Something has to hold the mirror in a make-up compact's lid for good. The mirror is glass, 105.5 x 109 x 1 mm, about 29 g; the lid's ceiling above it is flat ABS. Take the glass's centre as datum.

At the rear, two ledges 1 mm high stand on the ceiling, starting 51.8 mm behind the datum. During assembly the glass slides back on them with its front edge tilted 6° away from the ceiling, and is then lowered. It mustn't stick before that, nor rest on the ledges afterwards. From ceiling to the glass's back there is room for 1.5 mm at most.

Conditions are −10 to 45 °C, and a 1 m drop. ABS grows about 0.08 mm per metre and kelvin more than glass. Quantity: 300,000 a year.

Glass and ABS grow apart, so a rigid glue would load the glass. Double-sided foam tape gives instead. At its corners, 62 mm from the centre, 30 K shifts the two by 0.15 mm, a shear of about 12% in foam 1.2 mm thick.

That thickness also lifts the glass 0.2 mm clear of the 1 mm ledges, while the tilt keeps it off the adhesive until it is lowered.

One 90 mm square gives about 8,100 mm² of bond. It stays 7.75 mm inside the glass at the sides and 9.5 mm at front and rear, so a piece laid a little off centre doesn't show, and it ends 6.8 mm short of the ledges. A square can also be laid any way round. Steel-rule dies cut it from the roll; the corners have a 3 mm radius, so they are less apt to lift.

The part in CadQuery (millimetres):

```python
"""Mirror tape."""

import cadquery as cq

TAPE_W, TAPE_T, TAPE_R = 90, 1.2, 3

result = (
    cq.Workplane("XY")
    .rect(TAPE_W, TAPE_W)
    .extrude(TAPE_T)
    .edges("|Z")
    .fillet(TAPE_R)
)
```
